Two 14 mm rubber hoses run out of a reel through an opening in its plastic case. This part lines the opening, so that the hoses slide without being cut.

- The opening is 146 × 40 mm with R9 corners, in a flat 3 mm wall.
- The hoses lie side by side, 14.2 mm apart, and wander across the whole width as they unwind. They are pulled with up to about 75 N, often at an angle.
- A round stopper, 58 mm across, is clamped on the hoses outside. It must come to rest on this part, pressed by up to 26 N all the time and with a blow after a fast return.
- It goes in from outside after the case is closed, without tools.
- Dusty indoor workshop; 4,000 a year.

Hose rubs on this part at every use, so it is acetal, which slides well and is springy enough to snap in. It is injection moulded.

A rim 3.5 mm thick overlaps the opening by 4 mm all round. Behind it a collar 7 mm deep enters the wall. Two barbs, each 40 mm long and standing 0.6 mm past the opening's edge, catch behind the 3 mm wall with 0.15 mm to spare. They sit on the long sides, which bend more easily than the short ones. Two slides in the mould free them.

The throat is 139.5 × 33.5 mm. Its outer edge is rounded to R6 and its inner edge to R1.8, so the hose meets no sharp corner either way. R6 is still a tight bend for a 14 mm hose, and a pull at an angle will feel heavier. At the front the rounded opening is 45.5 mm high, so the 58 mm stopper cannot enter.

The part in CadQuery (millimetres):

```python
"""Mouth guard."""

import cadquery as cq

WALL = 3
MOUTH_W = 146
MOUTH_H = 40
MOUTH_R = 9
GUARD_RIM, GUARD_T, GUARD_DEPTH, BARB = 4, 3.5, 7, 0.6
GUARD_WALL, BELL_R, BACK_R = 3.25, 6, 1.8  # the hose slides on both radii


def rounded_rect(width, height, radius):
    return cq.Sketch().rect(width, height).vertices().fillet(radius)


p = (
    cq.Workplane("XY")
    .placeSketch(rounded_rect(MOUTH_W + 2 * GUARD_RIM, MOUTH_H + 2 * GUARD_RIM, MOUTH_R + 1))
    .extrude(GUARD_T)
)
plug = (
    cq.Workplane("XY")
    .placeSketch(rounded_rect(MOUTH_W - 0.3, MOUTH_H - 0.3, MOUTH_R - 0.15))
    .extrude(-GUARD_DEPTH, taper=0.6)
)
opening = (
    cq.Workplane("XY", origin=(0, 0, GUARD_T))
    .placeSketch(rounded_rect(MOUTH_W - 2 * GUARD_WALL, MOUTH_H - 2 * GUARD_WALL, MOUTH_R - GUARD_WALL))
    .extrude(-GUARD_T - GUARD_DEPTH, taper=0.6)
)
p = p.union(plug).cut(opening)

for face, radius in ((">Z", BELL_R), ("<Z", BACK_R)):
    rim = p.faces(face).val().innerWires()[0]
    p = p.newObject(rim.Edges()).fillet(radius)

# barbs behind the casing's wall
y = MOUTH_H / 2
barb = (
    cq.Workplane("YZ")
    .polyline([
        (y - 1, -WALL - 0.15),
        (y + BARB, -WALL - 0.15),
        (y + BARB, -WALL - 0.7),
        (y - 1, -GUARD_DEPTH + 0.3),
    ])
    .close()
    .extrude(20, both=True)
)
result = p.union(barb).union(barb.rotate((0, 0, 0), (0, 0, 1), 180))
```
